Design the spinning body of a six-place ultracentrifuge rotor: 32,000 rpm, vacuum, 121 °C autoclave, 500 a year. Datum: its underside, on the spin axis.

- Hub: 24 mm across, 24 mm tall. Two 4 x 16 mm dowels, 7 mm off axis, take the drive from pins that stand on the hub's top; their lower ends are at 24 mm.
- Marked disk, 39.6 mm across, 0.5 thick, bore 28, facing down and recessed.
- Six buckets on tangential 5 mm pins, 52 mm over the ends, at radius 63.5, height 102. They enter from above, only with their pins tangential, swing 90 degrees outward, then move 0.5 mm out to rest, 0.1 in play at the pins and 0.4 as the ring that carries the pins springs, pushing 210 kN each.
- Bucket, from its pins down: 39 mm ring; 41.2 mm collar from 12.5 to 25; cone, 35 degrees off the cross plane; 30.2 mm shank to 91. Upward: cap 33.4 mm across, then a 21.6 mm wide tab to 28.

Limits: 170 mm tall, 8.5 kg with the six buckets, which weigh 0.15 kg each.

At a rim radius of 109.5 mm the metal's own pull makes 600 MPa in a titanium ring and 1,060 in a steel one. So the body is titanium grade 5, forged as a disc on a stem, aged, then turned, milled and ground.

Six lobed wells run right through, with 16 mm of metal between neighbours. Each is 49.5 mm long, so 52 mm pins go down only in their notches. Funnels lead them into 5.2 mm grooves with flat ledges at 99.5 mm.

The buckets swing out through arched slots 31.8 mm wide. Behind each arch a 35 degree seat takes the cone at about 700 MPa on average. It is open below, since the collar's corner swings 32 mm from the pivot and the seat starts at 25.7. Its crown is 0.8 mm higher than its horns, so the bucket doesn't wedge out below. Despite a 3 mm radius, I expect local peaks above yield at its root. Every run works the metal there again, so the rotor needs a limit on its number of runs, set by cyclic spin tests before any is sold. Each one is also proof-spun at 33,600 rpm, which loads it 10% above its top speed.

The model, in CadQuery:

```python
"""Rotor."""

from math import radians, tan
import cadquery as cq

PLACES = 6
FOOT_R, FOOT_H = 33, 6.5
STEM_R, STEM_LOW, STEM_HIGH, STEM_FILLET = 25.5, 11, 56.5, 2.5
UNDERSIDE = [(33.5, 61), (62, 66.5), (102.5, 82.5)]
RIM_R, RIM_LOW, RIM_HIGH = 109.5, 91, 133.5
BROW_R, BROW_Z = 92, 143.5
TOP_R, HEIGHT = 63, 147
DISH_R, DISH_DEPTH = 24, 0.8
SCALLOP_R, SCALLOP_AT, SCALLOP_Z, SCALLOP_FILLET = 40, 136, 101.5, 1.5
PIVOT_R, PIVOT_Z = 63.5, 102
WELL_R, LOBE_R = 21, 12.5
LOBES = [(56, 8.5), (47.5, 0), (56, -8.5)]  # room for the bucket's ring and the cap's tab as they swing
NOTCH_D, NOTCH_Y, NOTCH_Z = 11, 21, 112  # wide notches lead the pins down, and a funnel at their foot into the grooves
MOUTH_D, MOUTH_Y, FUNNEL_ANGLE = 14, 18.3, 60
GROOVE_D, GROOVE_Y = 5.25, 23.8  # drilled from above, so the ledge is flat and not round
GROOVE_W, FLANK_R, FLANK_Y, FLANK_Z = 5.2, 18, 7, 108.8  # a disc cutter opens each groove to its well, and leaves flat flanks to carry the pin
ARCH_R, ARCH_CHAMFER, FLARE_R, FLARE_DOWN, FLARE_FILLET = 15.9, 1.2, 20.5, 16.5, 8.5
RECESS_X, RECESS_HALF, RECESS_TOP = 70, 23.2, 22  # wide enough for a full radius at the root of the seat
RECESS_CORNER, RECESS_FILLET = 18.5, 3  # a flat crown spreads the bridge's hoop stress
SEAT_R, SEAT_ANGLE, POCKET_R, POCKET_FILLET = 20.3, 35, 21.3, 2
SEAT_GAP = 0.5  # a level bucket's way to its seat: 0.1 of play at the pins, 0.4 of spring in the bucket's ring
SEAT_OVAL = 0.8  # the seat's crown is ground that much higher than its horns, so it doesn't wedge the bucket out of the open side
HUB_R, HUB_DEPTH = 12, 24
HUB_MOUTH_R, HUB_LEAD = 13.5, 6
HUB_RELIEF_R, HUB_RELIEF_LOW, HUB_RELIEF_HIGH = 13, 17.5, 22.5
CROWN_R, CROWN_DEPTH = 11.5, 32
DOWEL_D = 4
DOWEL_AT = 7
DOWEL_IN = 8
DOWEL_PRESS, DOWEL_LEAD = 0.02, 0.4  # they are pressed down to the floors of their holes
DISK_RECESS_R, DISK_RECESS = 20, 0.9
COLLAR_R = 20.6
COLLAR_LOW = -25
SHANK_R = 15.1
PIN_D = 5
ANGLES = [k * 360 / PLACES for k in range(PLACES)]
LEDGE_Z, SEAT_Z = PIVOT_Z - PIN_D / 2, PIVOT_Z + SEAT_OVAL / 2
FLARE = FLARE_R - ARCH_R
FUNNEL_SLOPE, SEAT_SLOPE = tan(radians(FUNNEL_ANGLE / 2)), tan(radians(SEAT_ANGLE))
FUNNEL_DEPTH, MOUTH_DEPTH = NOTCH_D / 2 / FUNNEL_SLOPE, MOUTH_D / 2 / FUNNEL_SLOPE
SEAT_X = PIVOT_R + SEAT_GAP - COLLAR_LOW + (COLLAR_R - SEAT_R) * SEAT_SLOPE
ROTOR_OUTLINE = [(FOOT_R, 0), (FOOT_R, FOOT_H), (STEM_R, STEM_LOW), (STEM_R, STEM_HIGH), *UNDERSIDE,
                 (RIM_R, RIM_LOW), (RIM_R, RIM_HIGH), (BROW_R, BROW_Z), (TOP_R, HEIGHT)]
DRIVE_HOLE = [(0, CROWN_DEPTH), (CROWN_R, CROWN_DEPTH), (CROWN_R, HUB_DEPTH), (HUB_R, HUB_DEPTH), (HUB_R, HUB_RELIEF_HIGH),
              (HUB_RELIEF_R, HUB_RELIEF_HIGH), (HUB_RELIEF_R, HUB_RELIEF_LOW), (HUB_R, HUB_RELIEF_LOW), (HUB_R, HUB_LEAD),
              (HUB_MOUTH_R, DISK_RECESS), (DISK_RECESS_R, DISK_RECESS), (DISK_RECESS_R, 0)]
SEAT = [(POCKET_R, SEAT_X - RECESS_FILLET), *[(r, SEAT_X + (SEAT_R - r) * SEAT_SLOPE) for r in (POCKET_R, SHANK_R)]]


def corner(r, z):
    return cq.selectors.NearestToPointSelector((r, z, 0))


def all_round(tool):
    """Copies of a tool, one for each place."""
    return cq.Workplane().newObject(
        [shape for a in ANGLES for shape in tool.rotate((0, 0, 0), (0, 0, 1), a).vals()]
    )


# the cone that carries a collar at speed
seat_section = (
    cq.Sketch()
    .polygon([(0, SEAT[0][1]), *SEAT, (0, SEAT[-1][1]), (0, SEAT[0][1])])
    .vertices(corner(*SEAT[1]))
    .fillet(POCKET_FILLET)
)
seat = (
    cq.Workplane(cq.Plane(origin=(0, 0, SEAT_Z), xDir=(0, 1, 0), normal=(0, 0, -1)))
    .placeSketch(seat_section)
    .revolve()
)
seats = seat.translate((0, 0, SEAT_OVAL / 2)).add(seat.translate((0, 0, -SEAT_OVAL / 2)))

# room for a collar behind each arch
recess = (
    cq.Workplane("YZ", origin=(RECESS_X, 0, RECESS_TOP + SEAT_Z / 2))
    .rect(2 * RECESS_HALF, SEAT_Z)
    .extrude(SEAT_X - RECESS_X)
    .edges("|X")
    .fillet(RECESS_CORNER)
    .faces("|X")
    .edges()
    .fillet(RECESS_FILLET)
)

section = (
    cq.Sketch()
    .polygon([*DRIVE_HOLE, *ROTOR_OUTLINE, (DISH_R, HEIGHT), (DISH_R, HEIGHT - DISH_DEPTH), (0, HEIGHT - DISH_DEPTH),
              DRIVE_HOLE[0]])
    .vertices(corner(STEM_R, STEM_LOW) + corner(STEM_R, STEM_HIGH))
    .fillet(STEM_FILLET)
)
rotor = cq.Workplane("XZ").placeSketch(section).revolve()

# arched slots, flared below
arch = (
    cq.Workplane("YZ", origin=(SEAT_X - RECESS_FILLET, 0, SEAT_Z))
    .moveTo(ARCH_R, 0)
    .lineTo(ARCH_R, -FLARE_DOWN)
    .lineTo(FLARE_R, -FLARE_DOWN - FLARE)
    .lineTo(FLARE_R, -SEAT_Z)
    .lineTo(-FLARE_R, -SEAT_Z)
    .lineTo(-FLARE_R, -FLARE_DOWN - FLARE)
    .lineTo(-ARCH_R, -FLARE_DOWN)
    .lineTo(-ARCH_R, 0)
    .threePointArc((0, ARCH_R), (ARCH_R, 0))
    .close()
    .extrude(RIM_R)
    .edges("|X")
    .filter(lambda e: abs(e.Center().z - (SEAT_Z - FLARE_DOWN - FLARE)) < 0.01)
    .fillet(FLARE_FILLET)
)
rotor = rotor.cut(all_round(arch))
rim = max(rotor.faces("%CYLINDER").vals(), key=lambda face: face.Area())
arch_edges = [e for e in rim.Edges() if RIM_LOW + 1 < e.Center().z < SEAT_Z + ARCH_R + 1]
rotor = rotor.newObject(arch_edges).chamfer(ARCH_CHAMFER)

rotor = rotor.cut(all_round(recess)).cut(all_round(seats))

# the collars' way from the wells to the recesses
way = (
    cq.Workplane("YZ", origin=(PIVOT_R, 0, SEAT_Z / 2))
    .slot2D(SEAT_Z + 2 * WELL_R, 2 * WELL_R, 90)
    .extrude(RECESS_X + RECESS_FILLET - PIVOT_R)
)
rotor = rotor.cut(all_round(way))

# lobed wells
well_section = (
    cq.Sketch()
    .push([(PIVOT_R, 0)])
    .circle(WELL_R)
    .reset()
    .push(LOBES)
    .circle(LOBE_R)
    .reset()
    .clean()
)
well = cq.Workplane().placeSketch(well_section).extrude(HEIGHT)
rotor = rotor.cut(all_round(well))

# pin grooves, down to their ledges
grooves = (
    cq.Workplane(origin=(0, 0, LEDGE_Z))
    .pushPoints([(PIVOT_R, GROOVE_Y), (PIVOT_R, -GROOVE_Y)])
    .circle(GROOVE_D / 2)
    .extrude(NOTCH_Z - LEDGE_Z)
)
rotor = rotor.cut(all_round(grooves))

# their flanks
flank_section = cq.Sketch().push([(FLANK_Y, 0), (-FLANK_Y, 0)]).circle(FLANK_R).reset().clean()
flanks = (
    cq.Workplane("YZ", origin=(PIVOT_R - GROOVE_W / 2, 0, FLANK_Z))
    .placeSketch(flank_section)
    .extrude(GROOVE_W)
)
rotor = rotor.cut(all_round(flanks))

# notches over them, with a funnel at the foot and at the mouth
notch = (
    cq.Workplane("XZ", origin=(PIVOT_R, NOTCH_Y, 0))
    .moveTo(0, NOTCH_Z - FUNNEL_DEPTH)
    .lineTo(NOTCH_D / 2, NOTCH_Z)
    .lineTo(NOTCH_D / 2, NOTCH_Z + HEIGHT)
    .lineTo(0, NOTCH_Z + HEIGHT)
    .close()
    .revolve()
)
mouth = (
    cq.Workplane("XZ", origin=(PIVOT_R, MOUTH_Y, 0))
    .moveTo(0, HEIGHT - MOUTH_DEPTH)
    .lineTo(MOUTH_D, HEIGHT + MOUTH_DEPTH)
    .lineTo(0, HEIGHT + MOUTH_DEPTH)
    .close()
    .revolve()
)
for tool in (notch, mouth):
    rotor = rotor.cut(all_round(tool)).cut(all_round(tool.mirror("XZ")))

# scallops
scallop = (
    cq.Workplane(origin=(SCALLOP_AT, 0, SCALLOP_Z))
    .circle(SCALLOP_R)
    .extrude(HEIGHT)
    .faces("<Z")
    .edges()
    .fillet(SCALLOP_FILLET)
    .rotate((0, 0, 0), (0, 0, 1), 180 / PLACES)
)
rotor = rotor.cut(all_round(scallop))

# countersunk seats of the drive pins
crown = cq.Workplane(cq.Plane(origin=(0, 0, CROWN_DEPTH), xDir=(1, 0, 0), normal=(0, 0, -1)))
rotor = (
    rotor.copyWorkplane(crown)
    .pushPoints([(DOWEL_AT, 0), (-DOWEL_AT, 0)])
    .cskHole(DOWEL_D - DOWEL_PRESS, DOWEL_D + 2 * DOWEL_LEAD, 90, DOWEL_IN)
)

result = rotor
```
